Floating top cover of a robotic mower; 20,000 a year; years of sun. Datum: ground under the drive axle, nose to -y, mm.

- Rubber mounts, M4 studs, each in an M4 insert 5 × 6 set hot in the cover: (±148, -262), (±114, 80), top z 166. The cover moves 8 fore and aft, 6 sideways.
- Sensor magnets 15 × 3: (0, -318, 117), (-29, 68, 124).
- Console: keypad 118 × 62 at y -17, stop-bar bezel 149 × 42 at y -83.5; fixings at z 208: (±34, -58), (±45, 24), (±58, -111).
- Charging holder: fixings (±34, -385), z 143; contacts seen through the nose at z 135, x 7 to 66 each side.
- Skirt: meets the cover at z 120 over the axle, 3° down to the nose; plan R380, corners R110, 400 wide; 7 mm plugs 19 below, at x ±123 and y -131.
- Wheels: 200 × 43 at x ±175.
- Buffers: tips on R364 about (0, -45), ±15°, z 118.

A wall strike gives 700 N at the buffers. Clear height 270.

Years of sun decide the material: ASA keeps colour and toughness without paint. A part this large and curved is moulded in one piece, with a wall of 3.5 mm.

The top is one crowned surface, so rain runs off and the wall is stiff. Facets, grooves and ridges break it up, and open arches clear the wheels. The front wall leans by 4° for the draw. Its inner face stands 3 mm from the buffers, so light touches move the cover freely and only a hard strike reaches the rubber.

The fixings hang from the roof: bosses for mounts, console and charging holder, and two 20 mm pegs that bring the magnets down to their sensors. Crossed gussets keep the pegs from bending. Four roof ribs stiffen the front; where they meet the roof they are 2.5 mm thick near the console and thin to 1.3 mm at the nose, as their draft runs from one level.

A rounded lip sits over the skirt's upper edge, and tabs behind the skirt back it up. The charging slot faces forward and needs a slide. The four plug holes also lie across the draw, and are drilled in a jig.

The model, in build123d:

```python
"""Shell."""

import functools
from itertools import accumulate
from math import asin, cos, hypot, pi, radians, sin, tan
from build123d import *

SIDES = (1, -1)
WALL = 3.5
HALF_WIDTH, NOSE_Y, NOSE_R, CORNER_R = 200, -425, 380, 110
RIM_Z, RIM_SLOPE = 120, 3  # the rim's plane: its height over the axle, and its rise to the rear
LIP_INSET, LIP_H, LIP_R = 0.4, 9, 10
BODY_Z, BODY_INSET, BODY_LEAN = 85, 7.5, 4
CROWN_Z, CROWN_Y, CROWN_R = 235.5, -15, 1075
CAMBER, CAMBER_SPAN = 32.5, 280
FALL_Y, FALL_R, FALL_SPAN = -50, 385, 215  # behind the stop bar the top falls faster, but less so over the wheels
TAIL_Y, TAIL_HALF, TAIL_R = 146, 147, 45
ARCH_PROFILE = [(-48, 240), (-92, 177), (-119, 90)]  # (y, z) of the arch's front wall at the body's side
ARCH_SWEEP = 1.07  # that wall runs so far forward for each mm inward
ARCH_PLAN = [(90, -300), (201, -300), (201, 22), (130, 90), (90, 90)]
FLANK = ((172, -120, 177), (1, 0.035, 0.095))  # a point and the normal of each flat facet
FLANK_STEP = ((179, -262, 157), (0.9, 0.3, 0.32))
SHOULDER_PAD = ((158, -127, 197), (0.26, -0.114, 1))
BEVEL = [((58, -414, 165), (58, -420, 161)), ((82, -399, 162), (84, -404, 159)), ((105, -384, 162), (108, -397, 153)),
         ((130, -365, 164), (136, -386, 148)), ((150, -346, 167), (163, -366, 147)), ((163, -326, 170), (181, -338, 147)),
         ((168, -303, 174), (188, -304, 146)), ((168, -275, 177), (187, -275, 146)), ((166, -235, 182), (184, -235, 154)),
         ((162, -175, 190), (178, -175, 166)), ((156, -100, 200), (172, -100, 178))]  # upper and lower edge
RIDGE_X = 124
RIDGE_FACET = [(-135, 109, 10), (-170, 106, 8.5), (-250, 98, 5), (-320, 90, 2), (-390, 83, 1.5)]  # y, crease, fall at the edge
RIDGE_PLAN = [(70, -130), (70, -376), (91, -376), (130, -329), (130, -130)]
GROOVE = [((126, -120, 200), (133, -120, 199)), ((126, -295, 179), (133, -295, 178)), ((125, -326, 171.5), (133, -330, 170)),
          ((87, -373, 165), (95, -377, 163.5)), ((84, -412, 157), (93, -408, 157))]  # the floor's two edges
NOTCH = [((130, -309, 177), (130, -325, 173)), ((163, -283, 181), (163, -286, 180.5))]
ARCH_GROOVE_X, ARCH_GROOVE_DEPTH = (126.5, 140.5), 5.5
CHANNEL_X = 73.5
CHANNEL = [(-190, 95, -2.5), (-170, 93, 0.5), (-135, 89, 7), (-100, 86, 12.5), (-55, 85, 15), (0, 85, 15), (50, 85, 14), (100, 85, 12), (153, 85, 10)]  # y, outer edge, depth
PANEL = [(-347, 71, 2), (-300, 76, 1.5), (-250, 80, 0.7), (-195, 84, -0.6)]  # y, half width, depth
PANEL_R = 6
SLOT_W, SLOT_H, SLOT_Z, SLOT_BLEND = 139, 26, 135, 2
BLENDS = [  # the radius, and the middle of each edge on the left half
    (3, [(0, -416, 107), (172, -358, 110), (190, -276, 115)]),  # cove over the lip
    (3, [(0, -412, 162)]),  # nose
    (3, [(170, -356, 148), (188, -288, 145)]),  # bevel, below
    (5, [(165, -218, 185), (139, -358, 165)]),  # bevel, above
    (3, [(175, -193, 170)]),  # top of the flank
    (3, [(180, -245, 139)]),  # the flank's step
    (2, [(172, -102, 210)]),  # front of the arch
    (2, [(85, -10, 211), (74, -10, 213)]),  # the channel's floor
    (2, [(71, -9, 228), (94, -9, 225)]),  # the channel's rims
    (1.5, [(125, -2, 219), (145, -28, 218)]),  # rims of the arch's groove
    (1, [(124, -227, 195), (125, -310, 179), (105, -349, 173)]),  # ridge
    (1, [(137, -221, 192)]),  # shoulder pad
    (1, [(116, -355, 170)]),  # outer rim of the front groove
]
POSTS = [(148, -262), (-148, -262), (114, 80), (-114, 80)]
POST_H = 30
PEGS = [(0, -318, 117), (-29, 68, 124)]  # their tips, each with a magnet: over the sensor board and over the main board
PEG_D = 20
PEG_MAGNET = 15
GUSSET_Z = 156
GUSSET_R = 28
ROOF_RIBS = [((-22, -385), (-22, -130)), ((22, -385), (22, -130)), ((-80, -290), (80, -290)), ((-80, -200), (80, -200))]
SKIRT_WALL = 2.8
PLUG_HOLE = 7.2
PLUG_DROP = 19
PLUG_FRONT_X = 123
PLUG_SIDE_Y = -131
TABS = [(0, -420, 50), (198, -250, 15), (-198, -250, 15)]  # plain tabs: x, y, half width
BEZEL_Y = -83.5
BEZEL_L = 42
BEZEL_HALF = 74.4
KEYPAD_Y, KEYPAD_W, KEYPAD_L = -17, 118, 62
CONSOLE_WALL = 2.5
CONSOLE_Z = 205.5
SHELF_Z = CONSOLE_Z + CONSOLE_WALL
TRAY_SCREWS, SHELF_SCREWS = [(side * x, y) for side in SIDES for x, y in ((34, -58), (45, 24))], [(side * 58, -111) for side in SIDES]
HOLDER_BACK = -396
HOLDER_SCREWS, HOLDER_EAR_Z = [(side * 34, -385) for side in SIDES], 140
FLANGE_Z = 136
PILOT, SMALL_PILOT = 2.7, 2.25


def outline(points, z=0):
    """A flat face through (x, y) points, which looks up."""
    face = Face(Wire.make_polygon([(x, y, z) for x, y in points]))
    return face if face.normal_at().Z > 0 else -face


def rounded_box(at, width, length, radius, z=0):
    """A rectangle with round corners about the point at."""
    face = outline([(at[0] + i * width / 2, at[1] + j * length / 2) for i, j in ((-1, -1), (1, -1), (1, 1), (-1, 1))], z)
    return face.fillet_2d(radius, face.vertices()) if radius else face


def drafted(face, height, draft):
    """The face drawn out along z by height; it narrows by the draft angle as it goes."""
    prism = Solid.extrude(face, (0, 0, height))
    if not draft:
        return prism
    walls = [wall for wall in prism.faces() if abs(wall.normal_at().Z) < 0.5]
    return prism.draft(walls, Plane(face.center(), z_dir=(0, 0, height)), draft)


def cone(at, d, z0, z1, draft=1):
    """A pin of diameter d at z0 that narrows by the draft angle toward z1."""
    plane, r = Plane((*at[:2], z0), z_dir=(0, 0, 1 if z1 > z0 else -1)), d / 2
    return Solid.make_cone(r, r - abs(z1 - z0) * tan(radians(draft)), abs(z1 - z0), plane) if draft else Solid.make_cylinder(r, abs(z1 - z0), plane)


def pilot_hole(at, d, mouth, floor):
    """A cored hole for a thread-forming screw; it has the diameter d at half the screw's grip."""
    return cone(at, d + 0.1, mouth, floor, 0.6)


def boss(at, d, end, root, hole):
    """A screw boss: d across at its free end, growing toward its root, and cored from the end down to the wall."""
    return cone(at, d, end, root, -0.7) - pilot_hole(at, hole, end, root + (1.5 if end > root else -1.5))


def revolved(profile):
    """(r, z) points turned about z."""
    return Solid.revolve(Face(Wire.make_polygon([(r, 0, z) for r, z in profile])), 360, Axis.Z)


def bar_plan(a, b, thick, z):
    a, b = Vector(*a), Vector(*b)
    side = (b - a).normalized().cross(Vector(0, 0, thick / 2))
    return outline([(p.X, p.Y) for p in (a + side, a - side, b - side, b + side)], z)


def rib(a, b, thick, root, tip):
    """A drafted rib from a to b, which is thick at the height root and ends at tip."""
    return drafted(bar_plan(a, b, thick, root), tip - root, 0.6)


def beyond(point, normal, back=0, size=900):
    """All that lies outside a plane, which is first moved back along its normal."""
    return Solid.make_box(2 * size, 2 * size, size).moved(Location(Plane(point, z_dir=normal)) * Pos(-size, -size, -back))


def span(x0, x1, y0, y1, z0, z1):
    return Solid.make_box(x1 - x0, y1 - y0, z1 - z0).moved(Pos(x0, y0, z0))


def both_sides(*shapes):
    return [*shapes, *(shape.mirror(Plane.YZ) for shape in shapes)]


def edges_near(shape, points):
    """The edges whose middles lie nearest to the points and to their mirror images."""
    edges = shape.edges()
    return [min(edges, key=lambda edge: (edge @ 0.5 - Vector(side * x, y, z)).length) for x, y, z in points for side in (SIDES if x else (1,))]


def flowing(sections):
    """A solid through four-cornered sections: a spline runs through each corner, and ruled faces join the splines."""
    middles = [sum(corners, Vector()) / 4 for corners in sections]
    run = [0, *accumulate((b - a).length for a, b in zip(middles, middles[1:]))]
    rails = [Edge.make_spline(list(points), parameters=run) for points in zip(*sections)]
    walls = [Face.make_surface_from_curves(a, b) for a, b in zip(rails, rails[1:] + rails[:1])]
    return Solid(Shell(walls + [Face(Wire.make_polygon(sections[k])) for k in (0, -1)])).fix()


def trough(stations, grow, leans, ruled=True, height=22):
    """A groove's room. Each station gives the two edges of its floor; the walls lean out by the two angles."""
    middles = [(Vector(a) + Vector(b)) / 2 for a, b in stations]
    sections = []
    for k, (a, b) in enumerate(stations):
        a, b, up = Vector(a), Vector(b), Vector(0, 0, 1)
        across = Vector(b.X - a.X, b.Y - a.Y).normalized()
        run = middles[min(k + 1, len(stations) - 1)] - middles[max(k - 1, 0)]
        sink = up * (grow * run.length / hypot(run.X, run.Y))
        a = a - sink - across * (grow * tan(radians(45 - leans[0] / 2)))
        b = b - sink + across * (grow * tan(radians(45 - leans[1] / 2)))
        sections.append([a, b, b + (up + across * tan(radians(leans[1]))) * height, a + (up - across * tan(radians(leans[0]))) * height])
    return Solid.make_loft([Wire.make_polygon(corners) for corners in sections], True) if ruled else flowing(sections)


RIM = Location((0, 0, RIM_Z), (RIM_SLOPE, 0, 0))
NOSE_ANGLE = asin((HALF_WIDTH - CORNER_R) / (NOSE_R - CORNER_R))
CORNER_X, CORNER_Y = HALF_WIDTH - CORNER_R, NOSE_Y + NOSE_R - (NOSE_R - CORNER_R) * cos(NOSE_ANGLE)


def deck(x, y):
    """The height of the crowned top."""
    fall = max(y - FALL_Y, 0) ** 2 / (2 * FALL_R) * (1 - (x / FALL_SPAN) ** 4)
    return CROWN_Z - (y - CROWN_Y) ** 2 / (2 * CROWN_R) - CAMBER / 2 * (1 - cos(pi * x / CAMBER_SPAN)) - fall


@functools.cache
def under_deck(depth):
    """All that lies deeper than depth under the crowned top."""
    def point(x, y):
        normal = Vector(deck(x - 0.5, y) - deck(x + 0.5, y), deck(x, y - 0.5) - deck(x, y + 0.5), 1).normalized()
        return Vector(x, y, deck(x, y)) - normal * depth
    top = Face.make_surface_from_array_of_points([[point(x, y) for y in range(-440, 161, 20)] for x in range(-240, 241, 30)], tol=0.02, min_deg=3, max_deg=5)
    return Solid.extrude(top, (0, 0, -260))


def nose_plan(inset, rear, z=0):
    """The plan of nose and flanks, from the nose back to y = rear."""
    r = CORNER_R - inset
    corner = lambda side, a: (side * (CORNER_X + r * sin(a)), CORNER_Y - r * cos(a), z)
    edges = [Edge.make_three_point_arc(corner(-1, NOSE_ANGLE), (0, NOSE_Y + inset, z), corner(1, NOSE_ANGLE))]
    for side in SIDES:
        edges.append(Edge.make_three_point_arc(corner(side, NOSE_ANGLE), corner(side, 1), corner(side, pi / 2)))
        edges.append(Edge.make_line(corner(side, pi / 2), (side * (HALF_WIDTH - inset), rear, z)))
    edges.append(Edge.make_line((inset - HALF_WIDTH, rear, z), (HALF_WIDTH - inset, rear, z)))
    return Face(Wire(edges))


def bevel_cutter(depth):
    """What the bevel takes off the shoulder, from the nose to the arch."""
    sections = []
    for upper, lower in BEVEL:
        upper, lower = Vector(upper), Vector(lower)
        down = (lower - upper).normalized()
        out = down.cross(Vector(-down.Y, down.X)).normalized()
        a, b = upper - down * 9 - out * depth, lower + down * 9 - out * depth
        sections.append([a, b, b + out * 28, a + out * 28])
    return flowing(sections)


def facet_cutter(depth):
    """What the sloping facet takes off the ridge."""
    sections = []
    for y, crease, fall in RIDGE_FACET:
        a, b = Vector(crease, y, deck(crease, y)), Vector(RIDGE_X, y, deck(RIDGE_X, y) - fall)
        down, up = (b - a).normalized(), Vector(0, 0, 1)
        sink = up * (1.03 * depth / down.X)
        a, b = a - down * 10 - sink, b + down * 12 - sink
        sections.append([a, b, b + up * 35, a + up * 20])
    return flowing(sections) & drafted(outline(RIDGE_PLAN, 140), 120, 0)


def panel_cutter(depth):
    """The sunken middle panel, which fades out toward the console."""
    wires = []
    for k, (y, half, sunk) in enumerate(PANEL):
        y, half = y - depth * 0.3 * (k == 0), half + depth * 0.3
        floor = [Vector(x, y, deck(x, y) - sunk - 1.04 * depth) for x in (-half, 0, half)]
        rim = Wire.make_polygon([floor[2], floor[2] + (9, 0, 12), floor[0] + (-9, 0, 12), floor[0]], close=False)
        wires.append(Wire([Edge.make_three_point_arc(*floor), *rim.edges()]))
    cutter = Solid.make_loft(wires)
    return cutter.fillet(PANEL_R + depth, edges_near(cutter, [(PANEL[0][1] + 4, PANEL[0][0], deck(PANEL[0][1], PANEL[0][0]) + 4 - depth)]))


def arch_block(depth):
    """One wheel arch. Its room is open at the side and behind."""
    profile = [Vector(HALF_WIDTH + 20, y + 20 * ARCH_SWEEP + 1.55 * depth, z) for y, z in ARCH_PROFILE]
    back = Wire.make_polygon([profile[2], (profile[2].X, 300, profile[2].Z), (profile[0].X, 300, profile[0].Z), profile[0]], close=False)
    swept = Solid.extrude(Face(Wire([Edge.make_three_point_arc(*profile), *back.edges()])), Vector(-1, -ARCH_SWEEP, 0) * 140)
    return swept & drafted(outline([(x + depth, y + depth) for x, y in ARCH_PLAN], BODY_Z), 160, 1)


def lip_body(depth, below=12):
    """The rounded lip over the skirt, with the ledge along the flanks."""
    lip = drafted(nose_plan(LIP_INSET + depth, -103, -below), below + LIP_H - depth, 0)
    return lip.fillet(LIP_R - depth, [e for e in lip.edges().group_by(Axis.Z)[-1] if e.center().Y < -104]).moved(RIM)


@functools.cache
def shell_body(depth):
    """The shell as one solid (depth 0), or the room inside it (depth = the wall). Both run on below the rim."""
    front = drafted(nose_plan(BODY_INSET + depth, -85, BODY_Z), 160, BODY_LEAN)
    flank = beyond(*FLANK, depth) & beyond(*FLANK_STEP, depth)
    pad = beyond(*SHOULDER_PAD, depth) & span(130, 230, -318, -80, 100, 260)
    for cutter in (flank, bevel_cutter(depth), trough(GROOVE, depth, (15, 40)), pad, facet_cutter(depth), trough(NOTCH, depth, (25, 62), height=12)):
        front = front.cut(*both_sides(cutter))
    tail = outline([(depth - TAIL_HALF, -110), (TAIL_HALF - depth, -110), (TAIL_HALF - depth, TAIL_Y - depth), (depth - TAIL_HALF, TAIL_Y - depth)], BODY_Z + 10)
    tail = drafted(tail.fillet_2d(TAIL_R - depth, tail.vertices().group_by(Axis.Y)[-1]), 148, 2)
    body = front.fuse(tail, *both_sides(arch_block(depth))).fuse(lip_body(depth)) & under_deck(depth)
    channel = [((CHANNEL_X, y, deck(CHANNEL_X, y) - sunk), (x, y, deck(x, y) - sunk)) for y, x, sunk in CHANNEL]
    groove = [tuple((x, y, deck(x, y) - ARCH_GROOVE_DEPTH) for x in ARCH_GROOVE_X) for y in (-165, -115, -65, -15, 25, 60, 95, 125, 153)]
    body = body.cut(*both_sides(trough(channel, depth, (9, 32), False, 24), trough(groove, depth, (15, 45), False, 14)))
    return body.cut(panel_cutter(depth)).solid()


def below_rim():
    return beyond((0, 0, 0), (0, 0, -1)).moved(RIM)


def plug_planes():
    """Where the four plugs sit on the skirt, in the skirt's frame; each normal points outward."""
    front = asin(PLUG_FRONT_X / NOSE_R)
    places = [((side * PLUG_FRONT_X, NOSE_Y + NOSE_R * (1 - cos(front))), (side * sin(front), -cos(front))) for side in SIDES]
    places += [((side * HALF_WIDTH, PLUG_SIDE_Y), (side, 0)) for side in SIDES]
    return [Plane((*at, -PLUG_DROP), x_dir=(0, 0, 1), z_dir=(*out, 0)).offset(-0.25) for at, out in places]


def plug_pins():
    """The holes for the plugs."""
    return [Solid.make_cylinder(PLUG_HOLE / 2, 14, plane.offset(-9)) for plane in plug_planes()]


def shell_windows():
    """The openings for the stop bar with its bezel, and for the keypad."""
    return [drafted(rounded_box((0, BEZEL_Y), 2 * BEZEL_HALF + 0.8, BEZEL_L + 0.8, 1, 205), 36, 0.7),
            drafted(rounded_box((0, KEYPAD_Y), KEYPAD_W + 1, KEYPAD_L + 1, 4.5, 216), 25, 1)]


def charging_slot(front=-430, grow=0):
    face = rounded_box((0, SLOT_Z), SLOT_W + 2 * grow, SLOT_H + 2 * grow, SLOT_H / 2 + grow - 0.1, 398)
    return drafted(face, -front - 398, -1).moved(Rot(90, 0, 0))


@functools.cache
def shell_outside():
    """The shell's body with its blended edges and the charging slot."""
    with BuildPart() as body:
        add(shell_body(0))
        for radius, points in BLENDS:
            fillet(edges_near(body.part, points), radius)
        add(charging_slot(), mode=Mode.SUBTRACT)
        fillet([e for e in body.edges() if abs((e @ 0.5).X) < SLOT_W / 2 + 1 and abs((e @ 0.5).Z - SLOT_Z) < SLOT_H / 2 + 1 and max((e @ 0).Y, (e @ 1).Y) < HOLDER_BACK - 5], SLOT_BLEND)
    return body.part.solid()


@functools.cache
def shell_fittings():
    """The bosses, the pegs with their gussets, the roof's ribs and the skirt's tabs, which hang inside the shell."""
    def roof(x, y):
        point, normal = SHOULDER_PAD
        pad = point[2] - normal[0] * (abs(x) - point[0]) - normal[1] * (y - point[1])
        return (min(deck(x, y), pad) if abs(x) > RIDGE_X and y < point[1] else deck(x, y)) - WALL / 2

    parts = []
    for at in POSTS:
        z = FLANGE_Z + POST_H
        parts.append((boss(at, 10, z, roof(*at), 4.6) & under_deck(WALL / 3)) - cone(at, 5, z, z + 7, 0))
    parts += [boss(at, 7, SHELF_Z, roof(*at), SMALL_PILOT) for at in TRAY_SCREWS + SHELF_SCREWS]
    parts += [boss(at, 7.5, HOLDER_EAR_Z + 3, roof(*at), PILOT) for at in HOLDER_SCREWS]
    for x, y, tip in PEGS:
        top = roof(x, y) + 14
        cross = rib((x - GUSSET_R, y), (x + GUSSET_R, y), 2.6, top, GUSSET_Z).fuse(rib((x, y - GUSSET_R), (x, y + GUSSET_R), 2.6, top, GUSSET_Z))
        cross &= revolved([(0, GUSSET_Z + 1), (PEG_D / 2 + 1.5, GUSSET_Z + 1), (GUSSET_R - 0.8, top - 20), (GUSSET_R - 0.4, top - 1), (0, top - 1)]).moved(Pos(x, y))
        peg = cone((x, y), PEG_D, tip, top, -0.5).fuse(cross) - cone((x, y), PEG_MAGNET - 0.8, tip, top, 0.5) - cone((x, y), PEG_MAGNET + 0.1, tip, tip + 3, 0)
        parts.append(peg & under_deck(WALL - 0.2))
    ribs = [rib(a, b, 2.6, 230, 150) for a, b in ROOF_RIBS]
    parts.append((ribs[0].fuse(*ribs[1:]) & under_deck(WALL - 0.4)) - under_deck(13))
    band = drafted(nose_plan(SKIRT_WALL - 0.05, -110, 8), -36, 1) - drafted(nose_plan(5.6, -100, -29), 38, 3.5)
    band = band.moved(RIM) & lip_body(WALL / 2, 40)
    tabs = TABS + [(plane.origin.X, plane.origin.Y, 9) for plane in plug_planes()]
    for x, y, half in tabs:
        size = (60, 2 * half + 2) if abs(x) > CORNER_X + CORNER_R / 2 else (2 * half + 6, 60)
        parts.append(band & drafted(rounded_box((x, y), *size, 0, 125), -60, 1))
    return parts


with BuildPart() as shell:
    add(shell_outside())
    add([below_rim(), shell_body(WALL)], mode=Mode.SUBTRACT)
    add(shell_windows(), mode=Mode.SUBTRACT)
    add(shell_fittings())
    add([pin.moved(RIM) for pin in plug_pins()], mode=Mode.SUBTRACT)

result = shell.part
```
